A slip clutch protects a robot's flipper drive. This hub joins its stack to the shaft. The clutch slips at 550 N·m, half of it through each friction face.

From the first lining's outer face, along the shaft:
- 0 to 3: lining, 57/99. The hub backs it.
- 3 to 11: gear web, turning on a 52 bore.
- 11 to 14: second lining.
- 14 to 20: pressure plate, bore 50.4 with two flats 42.4 apart; it must follow 3 of wear.
- 20 to 34.3: three disc springs, bore 51, pressing with 19.7 kN.
- Then a self-locking KM10 locknut, M50 × 1.5, 11 high.

The gear's 100 mm recess reaches 6 back past the first lining and must be sealed there with 1.5 mm O-ring cord against grease.

The shaft is 35, with two opposite 10 × 8 × 63 keys standing 3 proud. They slide in from the nut's end, and hub and keys must stay put. 40 are needed a year.

Two keys share 550 N·m: each takes 15.7 kN on 3 × 53 mm, or 99 MPa. That calls for 42CrMo4, turned from bar, with the keyways broached right through so that the keys can slide home.

An 8 mm flange backs the first lining. At 99.6 mm it fits the gear's recess, and its groove squeezes the O-ring cord by 23%. Next comes the 51.95 mm journal for the gear, then a 50 mm neck for plate and springs, and the M50 × 1.5 thread behind an undercut.

Two flats, 42 across, drive the pressure plate. They begin where the gear web ends, so the plate can follow 3 mm of wear. They stand at right angles to the keyways; in line with them, only 0.2 mm of wall would remain.

The plain end collar holds an M5 set screw for the hub and an M3 over each key.

The model, in FreeCAD:

```python
"""Clutch hub. M50 x 1.5 for a KM10 locknut; two flats drive the pressure plate. One set screw holds the hub, and one each key.

z = 0 is the flange's free face, and z points to the nut; the first lining's outer face, from which the stack is measured, is at z = 8.
"""

import math
import FreeCAD as App
import Part
from FreeCAD import Vector

EDGE = 0.5  # lead-in on every bore, spigot and shaft end
SLIP = 0.05  # sliding play: comes off the gear's journal, and goes on the shaft's bore
O_GROOVE = (2.3, 2.1)
OPPOSITE = (0, 180)
SHAFT_D = 35
KEY_WIDTH, KEY_HEIGHT, KEY_SEAT = 10, 8, 5  # DIN 6885; seat: its depth in the shaft
CLUTCH_BORE = 100
CLUTCH_FLANGE_T = 8
LINING_WIDTH = 3
CLUTCH_FLATS = 42
CLUTCH_D, CLUTCH_GROOVE, CLUTCH_LAND = CLUTCH_BORE - 0.4, (CLUTCH_BORE - O_GROOVE[0], O_GROOVE[1]), 1.5  # land: from a lining to its O-ring's groove
GEAR_WEB = 8
CLUTCH_JOURNAL = 52
CLUTCH_SET_SCREW = (40, 61)
# steps of (diameter, length) from z = 0
CLUTCH_HUB = [(CLUTCH_D, CLUTCH_FLANGE_T - O_GROOVE[1] - CLUTCH_LAND), CLUTCH_GROOVE, (CLUTCH_D, CLUTCH_LAND), (CLUTCH_JOURNAL - SLIP, LINING_WIDTH + GEAR_WEB),
              (50, 17), (47.5, 3), (50, 17), (47.5, 10)]
CLUTCH_HUB_LENGTH = 66
CLUTCH_FLATS_Z = CLUTCH_FLANGE_T + LINING_WIDTH + GEAR_WEB


def flank(steps):
    """The outside of a turned piece as (r, z), with a lead-in on every edge but those of its grooves."""
    points, z = [], 0
    for k, (d, length) in enumerate(steps):
        ends = []
        for n, at, way in ((k - 1, z, 1), (k + 1, z + length, -1)):
            size = EDGE
            if 0 <= n < len(steps):
                groove = 0 < n < len(steps) - 1 and all(steps[m][0] > steps[n][0] for m in (n - 1, n + 1))
                if groove or d <= steps[n][0]:
                    size = 0
            ends.append([(d / 2 - size, at), (d / 2, at + way * size)] if size else [(d / 2, at)])
        points += ends[0] + ends[1][::-1]
        z += length
    return points


def half_section():
    r, top = (SHAFT_D + SLIP) / 2, CLUTCH_HUB_LENGTH
    inside = [(r + EDGE, 0), (r, EDGE), (r, top - EDGE), (r + EDGE, top)]
    points = [Vector(x, 0, z) for x, z in flank(CLUTCH_HUB) + inside[::-1]]
    return Part.Face(Part.makePolygon(points + points[:1]))


def hole(r, degrees, z, d, depth):
    """A radial hole, from radius r inwards."""
    out = Vector(math.cos(math.radians(degrees)), math.sin(math.radians(degrees)), 0)
    return Part.makeCylinder(d / 2, depth, out * r + Vector(0, 0, z), out * -1)


def keyway_depth(bore):
    return round(bore / 2 + KEY_HEIGHT - KEY_SEAT + 0.3, 1)


def keyways(bore, length):
    """Two opposite keyways, as one bar across the bore."""
    depth = keyway_depth(bore)
    return Part.makeBox(2 * depth, KEY_WIDTH, length, Vector(-depth, -KEY_WIDTH / 2, 0))


def flats(across, z0, z1):
    return [Part.makeBox(60, 10, z1 - z0, Vector(-30, y, z0)) for y in (across / 2, -across / 2 - 10)]


(angle, z), neck_r = CLUTCH_SET_SCREW, CLUTCH_HUB[-1][0] / 2
hub = half_section().revolve(Vector(0, 0, 0), Vector(0, 0, 1), 360)
hub = hub.cut(keyways(SHAFT_D, CLUTCH_HUB_LENGTH))
for flat in flats(CLUTCH_FLATS, CLUTCH_FLATS_Z, CLUTCH_HUB_LENGTH):
    hub = hub.cut(flat)
for a, m in ((angle, 5), *((a, 3) for a in OPPOSITE)):
    hub = hub.cut(hole(neck_r, a, z, m, neck_r / 2))

result = hub.removeSplitter()
Part.show(result)
```
